- Carries the right-hand gear train of a toy truck, between motor and two wheels.
- Datum: rear wheel axis. x forward, z up, y outwards from the truck's middle.
- Axles at (0, 0) and (46, −1.5). Their gears have 5.4 mm hubs that run out to y = 29 and need a bearing.
- Two 2 mm shafts, ending at y = 25.8: first gear at (0.9, 19.8), filling y 15.4 to 20.7; second at (1.7, 9.8), y 18.1 to 23.4.
- Idler with a 5.2 mm bore at (23.3, 9), y 20.7 to 23.5.
- A motor plate covers the gears from inside: y 13.6 to 15.2 behind x = 18, and 19.2 to 20.6 ahead of it. Its screw enters the case at x 44.6, z 10.1.
- The left half meets it at y = 0, where its screw enters at x −12.6, z −4.8. Forward of x = 18, another gearbox fills the middle.
- The chassis floor lies at z = −9.9, with a seat at x 60, y 22.4, z −7.5. The chassis side wall stands from y 27 to 28.6, with slots that are open at the top: 8.1 mm wide at the rear axle, 5.9 mm at the middle one. A circuit board rests at z = 30.5, with a hole at x −12.6, y 20.6.
- A press anvil must reach the rear axle's head from the middle.
- Tooth force up to 5.6 N; 60,000 a year.

One moulding can hold every gear centre but the motor pinion's, so their spacing does not depend on assembly. It is a half case in ABS, parted at the truck's middle, with a 1.5 mm outer wall.

- **Shafts:** 1.98 mm blind holes grip the two 2 mm shafts. The first gear's boss reaches in to y = 20.9, which also keeps that gear in place.
- **Idler:** it turns on a moulded 5 mm spigot, so it needs no shaft.
- **Axles:** the gear hubs run in 5.7 mm bores. Their bosses reach y = 28.8 at the rear and 26.8 at the middle, for length of bearing.
- **Openings:** the case has no bottom, since the chassis floor closes it. The middle stays open for the anvil. Ahead of x = 18 only the part outside y = 20.6 remains, with 0.7 mm more at the foot, which clears the other gearbox.

The screw holes for board and foot run across the mould's draw, so two straight slides core them.

The model, in build123d:

```python
"""Right drive case.

It is drawn about the rear axle with y outwards, then mirrored, so that the finished part lies at negative y.
DRIVE, MIDDLE, DRIVE_FOOT, FOOT_Z and BOARD_AT are in the truck's frame: x from its tail, z from the bottom of the rear tyres.
"""

import math
from build123d import *

DRAFT = 0.6  # degrees
SLOPE = math.tan(math.radians(DRAFT))
PILOT = 1.8
CLEAR = 2.6
BOSS = 5
WELL = 5.2
SHAFT_TIGHT = 1.98
TYRE_D = 39
RIDE = 1.5  # by which the middle wheel stands lower than the rear one
DRIVE = (47, TYRE_D / 2)
MIDDLE = (93, TYRE_D / 2 - RIDE)
PINION, DRIVE_TEETH, IDLER_TEETH, DRIVE_MODULE = 10, 30, 70, 0.5  # three stages of 3 : 1 to the rear wheel, and an idler on to the middle one
DRIVE_CENTRES, IDLER_CENTRES = (DRIVE_MODULE * (count + DRIVE_TEETH) / 2 for count in (PINION, IDLER_TEETH))
DRIVE_MOTOR, SECOND_ANGLE = (8.1, 15.5), {1: 125, -1: 80}  # the left motor lies ahead of the axle, the right one behind it
DRIVE_CASE = [(55.7, -9.8), (55.7, 8.2, 9.6), (43.4, 8.2), (43.4, 29.5, 20), (-17.6, 29.5, 2.4), (-17.6, -9.8)]
DRIVE_SCREW, PLATE_SCREW, DRIVE_FOOT, IDLER_SPIGOT = (-12.6, -4.8), (44.6, 10.1), (107, 22.4), 5  # the foot is in the truck's plan
PLATE_Y, COVER_Y, PLATE_STEP, DRIVE_CASE_Y = (13.6, 15.2), (19.2, 20.6), 18, (23.6, 25.1)  # the plate steps out round the lift gearbox
GEAR_Y = (15.4, 18.1, 20.9)
FOOT_Z = 12
CHASSIS_HALF = 28.8
BOARD_AT = (46.5, 0, 50)
BOARD_HOLES = [(-12.1, 20.6), (-12.1, -20.6)]
PLANES = {"x": (Plane.YZ, 1), "y": (Plane.XZ, -1), "z": (Plane.XY, 1)}  # sketches lie in (y, z), (x, z) and (x, y)
SIDES = (1, -1)  # left, right


def polar(at, radius, angle):
    """The point at that radius and angle from another."""
    return (at[0] + radius * math.cos(math.radians(angle)), at[1] + radius * math.sin(math.radians(angle)))


def bearing(a, b):
    """The direction from a to b, in degrees."""
    return math.degrees(math.atan2(b[1] - a[1], b[0] - a[0]))


def meet(a, ra, b, rb, side):
    """The point ra from a and rb from b, left (1) or right (-1) of the line from a to b."""
    d = math.dist(a, b)
    return polar(a, ra, bearing(a, b) + side * math.degrees(math.acos((ra * ra + d * d - rb * rb) / (2 * ra * d))))


def outline(corners, inset=0.0):
    """A sketch from its corners, (u, v) or (u, v, radius); inset moves all its edges inward."""
    points = [Vector(c[0], c[1]) for c in corners]
    if sum(a.cross(b).Z for a, b in zip(points, points[1:] + points[:1])) < 0:
        return outline(corners[::-1], inset)
    runs = []
    for k, p in enumerate(points):
        come, go = (p - points[k - 1]).normalized(), (points[(k + 1) % len(points)] - p).normalized()
        turn = math.atan2(come.cross(go).Z, come.dot(go))
        inward = Vector(-(come + go).Y, (come + go).X).normalized()
        p, sense = p + inward * (inset / math.cos(turn / 2)), math.copysign(1, turn)
        radius = corners[k][2] - sense * inset if len(corners[k]) > 2 and corners[k][2] else 0
        reach = radius * abs(math.tan(turn / 2))
        runs.append([p - come * reach, p + inward * (sense * radius * (1 / math.cos(turn / 2) - 1)), p + go * reach] if radius > 0.25 else [p])
    edges = []
    for run, after in zip(runs, runs[1:] + runs[:1]):
        edges += [Edge.make_three_point_arc(*run)] if len(run) > 1 else []
        edges += [Edge.make_line(run[-1], after[0])] if (run[-1] - after[0]).length > 1e-6 else []
    return Face(Wire(edges))


def rect(u0, u1, v0, v1, radius=0):
    return outline([(u0, v0, radius), (u1, v0, radius), (u1, v1, radius), (u0, v1, radius)])


def disc(at, d):
    return Face(Wire.make_circle(d / 2, Plane((*at, 0))))


def prism(axis, sketch, start, end, taper=DRAFT, edge=0.0, bevel=0.0):
    """A sketch extruded along an axis; it narrows toward its end by the draft, and that end is rounded or chamfered."""
    plane, sense = PLANES[axis]
    way = plane.z_dir * (sense * math.copysign(1, end - start))
    face = plane.offset(sense * start) * sketch
    solid = Solid.extrude(face, way * abs(end - start))
    if taper:
        walls = [f for f in solid.faces() if abs(f.normal_at().dot(way)) < 0.5]
        solid = solid.draft(walls, Plane(face.center(), z_dir=way), taper)
    if edge or bevel:
        rim = solid.faces().sort_by(Axis((0, 0, 0), way))[-1].edges()
        solid = solid.fillet(edge, rim) if edge else solid.chamfer(bevel, None, rim)
    return solid


def rod(axis, at, d, start, end, taper=DRAFT, edge=0.0, bevel=0.0):
    """A boss, or the pin that cores a hole."""
    return prism(axis, disc(at, d), start, end, taper, edge, bevel)


def block(axis, xs, ys, zs, radius=0, taper=DRAFT, edge=0.0):
    """A box that is drafted along the axis, from the first to the second of its two sizes there."""
    (start, end), u, v = {"x": (xs, ys, zs), "y": (ys, xs, zs), "z": (zs, xs, ys)}[axis]
    return prism(axis, rect(*sorted(u), *sorted(v), radius), start, end, taper, edge)


def turned(profile):
    """A profile of (radius, z) corners revolved about z."""
    return Solid.revolve(Plane.XZ * outline(profile), 360, Axis.Z)


def pad(*solids):
    add(list(solids))


def pocket(*solids):
    add(list(solids), mode=Mode.SUBTRACT)


def bore(axis, at, d, mouth, end, reach=0.3, lead=0.3, slope=0.0):
    """A cored hole with a lead-in chamfer at its mouth; the core pin stands out of the mouth by reach."""
    plane, sense = PLANES[axis]
    depth, r = abs(end - mouth), d / 2
    frame = Plane(plane.offset(sense * mouth).from_local_coords(at), z_dir=plane.z_dir * (sense * math.copysign(1, end - mouth)))
    return frame * turned([(0, -reach), (r + lead, -reach), (r + lead, 0), (r, lead), (r - slope * depth, depth), (0, depth)])


def pilot(axis, at, mouth, way, depth=7.0, reach=0.3):
    """The hole for a tapping screw."""
    return bore(axis, at, PILOT + 0.05, mouth, mouth + way * depth, reach, slope=SLOPE)


def hole(axis, at, start, end, d=CLEAR):
    return rod(axis, at, d, start, end, 0)


DRIVE_MOTORS = {s: (s * DRIVE_MOTOR[0], DRIVE_MOTOR[1]) for s in SIDES}
SECOND_GEAR = {s: polar((0, 0), DRIVE_CENTRES, SECOND_ANGLE[s]) for s in SIDES}
FIRST_GEAR = {s: meet(SECOND_GEAR[s], DRIVE_CENTRES, DRIVE_MOTORS[s], DRIVE_CENTRES, s) for s in SIDES}
AXLE_GEARS = [(0, 0), (MIDDLE[0] - DRIVE[0], MIDDLE[1] - DRIVE[1])]
IDLER = meet(AXLE_GEARS[0], IDLER_CENTRES, AXLE_GEARS[1], IDLER_CENTRES, 1)


def drive_case_holes(side, reach=0.3):
    """For the screw that holds the board, and for the one that holds the foot to the chassis."""
    (x, y), (foot_x, foot_y) = BOARD_HOLES[0], DRIVE_FOOT
    return (pilot("z", (BOARD_AT[0] + x - DRIVE[0], side * y), BOARD_AT[2] - DRIVE[1], -1, reach=reach), pilot("z", (foot_x - DRIVE[0], side * foot_y), FOOT_Z - DRIVE[1], 1, reach=reach))


side = -1

(inner, outer), rim, first, second = DRIVE_CASE_Y, COVER_Y[1], FIRST_GEAR[side], SECOND_GEAR[side]
top, foot_x, foot_z = BOARD_AT[2] - DRIVE[1], DRIVE_FOOT[0] - DRIVE[0], FOOT_Z - DRIVE[1]
heel, sole = DRIVE_CASE[-1]
with BuildPart() as part:
    pad(prism("y", outline(DRIVE_CASE), 0, outer, edge=0.8))
    pocket(prism("y", outline([(u, v - 3 * (v < 0), *r) for u, v, *r in DRIVE_CASE], 1.3), 0, inner),
           block("y", (-20, 60), (-0.1, PLATE_Y[0]), (24, 32)), block("y", (PLATE_STEP - 0.5, 60), (-0.1, rim), (-12, 32)))
    pad(rod("y", DRIVE_SCREW, 8.2, inner + 0.2, 0), rod("y", first, 4.6, inner + 0.5, GEAR_Y[2]), rod("y", IDLER, IDLER_SPIGOT, inner + 0.5, rim, bevel=0.3), rod("y", PLATE_SCREW, BOSS + 0.2, rim, outer + 1.7),
        *(rod("y", at, 8, inner + 0.5, y) for at, y in zip(AXLE_GEARS, (CHASSIS_HALF, outer + 1.7))), *(rod("y", at, 4.6, inner + 0.5, outer + 1.75) for at in (first, second)),
        *(block("y", (-16.8, -14.6), (inner + 0.2, PLATE_Y[1]), (v, v + 1.4)) for v in (1, 19)),  # the plate lies on these
        block("y", (-16.4, -10.2), (inner + 0.2, BOARD_HOLES[0][1] - 2.4), (top - 7.8, top - 1.8)), block("y", (-15.2, -10), (PLATE_Y[0], outer - 1), (top - 2.2, top + 0.03)),
        block("y", (8, 10), (PLATE_Y[0], outer - 1), (top - 2.2, top)),  # and the board on these
        block("y", (DRIVE_CASE[0][0] - 1.2, foot_x + 2.6), (rim, outer - 0.2), (foot_z - 0.02, foot_z + 8)), block("y", (foot_x - 2.6, foot_x + 2.6), (rim, rim - 0.7), (foot_z, foot_z + 8)))
    pocket(*(rod("y", at, 5.7, inner, CHASSIS_HALF + 0.1) for at in AXLE_GEARS), bore("y", first, SHAFT_TIGHT, GEAR_Y[2], outer + 0.8), bore("y", second, SHAFT_TIGHT, inner, outer + 0.8),
           rod("y", IDLER, 2.4, outer + 0.1, rim + 1.3), pilot("y", PLATE_SCREW, rim, 1), *drive_case_holes(1),
           prism("y", outline([(heel - 1, sole + 1.4), (heel - 1, sole - 1), (heel + 1.4, sole - 1)]), -1, outer + 1, 0))  # this bevel clears the cove of the chassis' floor
    if side > 0:
        pocket(rod("y", DRIVE_SCREW, WELL + 0.5, outer + 0.1, 2), hole("y", DRIVE_SCREW, -1, 3))
    else:
        pocket(rod("y", DRIVE_SCREW, WELL + 0.5, outer + 0.1, 8.2), pilot("y", DRIVE_SCREW, 0, 1))
        mirror(about=Plane.XZ, mode=Mode.REPLACE)

result = part.part
```
